- Turns an encoder's spindle with a motor shaft, without backlash, although their axes may lie a few hundredths of a millimetre apart.
- Shaft end and spindle end are both steel and 18 mm in diameter. Each has a slot right across it, 3 mm wide and 3.2 mm deep. The end faces are 3.8 mm apart, which varies by some tenths with tolerances and heat.
- Up to 3,000 rpm. Acceleration takes up to 23 N mm, both ways.
- Side forces on the spindle must stay at a few newtons, as its bearings are small.
- The shaft end gets hot, to about 100 °C.
- Room round it: 30 mm in diameter.
- Fitted by pushing the parts together. 6,000 a year.

Offset axes and two facing slots call for an Oldham disc, with a tongue on each face, crossed at right angles. It is 23 mm in diameter and 3 mm thick, which leaves 0.8 mm of end play.

A plain tongue would need clearance and so would rattle. Here one flank is solid, and the other side is two leaves 0.8 mm thick with small pads at their tips. Free, the tongue measures 3.15 mm, so the slot bends each leaf by 0.15 mm. With the 14 GPa of a cold, new part and 6.3 mm of free length, that gives 3.2 N a leaf. Two leaves acting 8.1 mm from the axis keep the solid flank seated up to 52 N mm, above the 23 required, while the tongue, with a friction of 0.3 on both flanks, still slides under 4 N.

The hot shaft sets this bend. At 100 °C PPS-GF40 is past its glass transition, near 90 °C, and leaves that stay bent there also relax; reckoned with 8 GPa, they give 1.8 N each and hold 30 N mm. A bend of 0.08 mm would be enough cold, with 28 N mm, but would hold only 16 N mm hot, 7 too few.

PPS-GF40 stands the heat, though with less spring, as reckoned above. Windows through the disc free the leaves' undersides and let the mould form them without slides. Chamfered edges help the tongues into their slots.

The part in build123d (millimetres):

```python
"""Coupling disc. An Oldham disc: its crossed tongues slide in the slots of shaft and spindle, and their leaves take up the play."""

import math
from build123d import *

LEAD_IN = 0.5
SLOT_W = 3
OLDHAM_D = 23
OLDHAM_T = 3
TONGUE_L, TONGUE_H = 17, 3
LEAF_T, LEAF_ROOT, LEAF_SLIT, PAD_L, PAD_H = 0.8, 1.8, 1, 0.8, 0.25  # two spring leaves on each tongue
LEAF_BEND = 0.15  # in the slot: 1.8 N a leaf at 100 C, so a tongue stays on its solid flank to 30 N mm; 3.2 N cold and new, so it slides under 4 N
TONGUE_W = SLOT_W + LEAF_BEND  # free, over the pads


def rounded(corners):
    """Each corner as the points where its edges end: one if it is sharp, or the start, middle and end of its arc."""
    spots = []
    for before, corner, after in zip(corners[-1:] + corners[:-1], corners, corners[1:] + corners[:1]):
        here = Vector(corner[:2])
        if len(corner) == 2:
            spots.append([here])
            continue
        a, b = (Vector(before[:2]) - here).normalized(), (Vector(after[:2]) - here).normalized()
        half, r = math.acos(a.dot(b)) / 2, corner[2]
        spots.append([here + a * (r / math.tan(half)), here + (a + b).normalized() * (r / math.sin(half) - r), here + b * (r / math.tan(half))])
    return spots


def outline(corners, plane=Plane.XZ):
    """A face through corners (a, b); a third number rounds that corner."""
    spots = rounded(corners)
    lines = [Edge.make_line(a[-1], b[0]) for a, b in zip(spots, spots[1:] + spots[:1])]
    arcs = [Edge.make_three_point_arc(*spot) for spot in spots if len(spot) == 3]
    with BuildSketch(plane) as sketch:
        make_face(lines + arcs)
    return sketch.sketch


UP = (Align.CENTER, Align.CENTER, Align.MIN)
LEAF_X = TONGUE_W / 2 - PAD_H - LEAF_T
TONGUE_SIDES = [Plane.XY.offset(OLDHAM_T), Plane((0, 0, 0), (0, 1, 0), (0, 0, -1))]  # toward the spindle, and toward the shaft


def leaf_windows(side):
    """Openings in the disc under a tongue's two leaves, which leave them free to bend."""
    length = TONGUE_L / 2 + LEAF_SLIT - LEAF_ROOT
    with BuildPart() as windows:
        with BuildSketch(side):
            with Locations(*[(LEAF_X - LEAF_SLIT, end * (LEAF_ROOT + length / 2)) for end in (1, -1)]):
                Rectangle(2 * LEAF_SLIT + LEAF_T + PAD_H, length, align=(Align.MIN, Align.CENTER))
        extrude(amount=-OLDHAM_T)
    return windows.part


def make_tongue():
    """It runs along y, with its solid flank toward -x; each leaf bears on the slot's other flank by a pad at its tip."""
    half, back = TONGUE_W / 2, LEAF_X + LEAF_T
    with BuildPart() as tongue:
        extrude(outline([(-half, 0), (back, 0), (back, TONGUE_H), (LEAD_IN - half, TONGUE_H), (-half, TONGUE_H - LEAD_IN)]), TONGUE_L / 2, both=True)
        for end in (1, -1):
            pad = outline([(back, 0), (half, 0), (half, TONGUE_H - 2 * LEAD_IN), (back, TONGUE_H)], Plane.XZ.offset(end * (TONGUE_L - PAD_L) / 2))
            extrude(pad, PAD_L / 2, both=True)
            with Locations((LEAF_X - LEAF_SLIT / 2, end * (LEAF_ROOT + TONGUE_L / 2))):
                Box(LEAF_SLIT, TONGUE_L, TONGUE_H, align=UP, mode=Mode.SUBTRACT)
    return tongue.part


tongue = make_tongue()
with BuildPart() as disc:
    Cone(OLDHAM_D / 2, OLDHAM_D / 2 - 0.1, OLDHAM_T, align=UP)
    add([leaf_windows(side) for side in TONGUE_SIDES], mode=Mode.SUBTRACT)
    with Locations(*TONGUE_SIDES):
        add(tongue)

result = disc.part
```
